This is the lower knuckle pivot of a hand exoskeleton. It joins a swinging arm to a bearing in a fixed plate and turns an encoder's code wheel below. Heights are from the plate's top face, upwards positive.

- Arm: 5 mm thick, from +1 to +6, with a 10 mm reamed hole. The pivot must turn with it without play.
- Bearing: spherical plain, inner ring 6 mm bore, from -5 to +1. The ring must turn with the pivot and be located endwise.
- Code wheel: 4 mm bore, from -10 to -14.5, fixed by its own M3 set screw at -12.4.
- Above the arm is a lane for elastic cords, the lowest of which has its underside at +8.
- Load: 200 N sideways in use, 1,550 N for a moment if the device is let go.
- Swing 90 degrees, by hand. Dry, indoors.
- 20 a year.

Three bores in line call for one stepped, turned piece. Wheel seat, journal and spigot are cut in one chucking, so they run true to each other and the encoder reads without wobble.

The spigot is 10.03 mm for a press in the arm's 10 mm hole, and carries the torque by that fit alone. A 12 mm head, 0.6 mm thick, stops it at the arm's upper face and ends at +6.6, under the cords. The spigot's lower face at +1 is the shoulder for the bearing's ring. The journal is 6.01 mm, a light press, and 6 mm long like the ring.

The 1,550 N acts at the bearing's middle, 3 mm below the arm: 4,650 N mm on a 6 mm section, or 219 MPa. That is too near the yield of 6061, so I use 7075. The 4 mm end runs down to -14, past the wheel's set screw.

The part in FreeCAD (millimetres):

```python
"""Lower stub. Pressed down through the lower arm, it runs in the lower bearing and turns the code wheel. z = 0 is the lower plate's top."""

import FreeCAD as App
import Part
from FreeCAD import Vector

LEAD_IN = 0.3
PRESS = 0.03
SEAT_PRESS = 0.01
LOWER_ARM_T = 5
LOWER_GAP = 1
PLATE_T = 5
GE6 = (6, 14, 4, 10, 12)
SPIGOT_D, SPIGOT_HEAD_D, SPIGOT_HEAD_T, WHEEL_BORE, ENCODER_STUB = 10, 12, 0.6, 4, 9


def turned(profile):
    """A solid about z from its half section (radius, z)."""
    points = [Vector(radius, 0, z) for radius, z in profile]
    face = Part.Face(Part.makePolygon(points + points[:1]))
    return face.revolve(Vector(0, 0, 0), Vector(0, 0, 1), 360)


LOWER_STUB_END = PLATE_T + ENCODER_STUB

end, r, spigot, head, top = WHEEL_BORE / 2, (GE6[0] + SEAT_PRESS) / 2, (SPIGOT_D + PRESS) / 2, SPIGOT_HEAD_D / 2, LOWER_GAP + LOWER_ARM_T
shoulder = LOWER_GAP - GE6[0]
stub = turned([(0, -LOWER_STUB_END), (end - LEAD_IN, -LOWER_STUB_END), (end, LEAD_IN - LOWER_STUB_END), (end, shoulder), (r - LEAD_IN, shoulder), (r, shoulder + LEAD_IN),
               (r, LOWER_GAP), (spigot - LEAD_IN, LOWER_GAP), (spigot, LOWER_GAP + LEAD_IN), (spigot, top), (head, top), (head, top + SPIGOT_HEAD_T), (0, top + SPIGOT_HEAD_T)])

result = stub
Part.show(result)
```
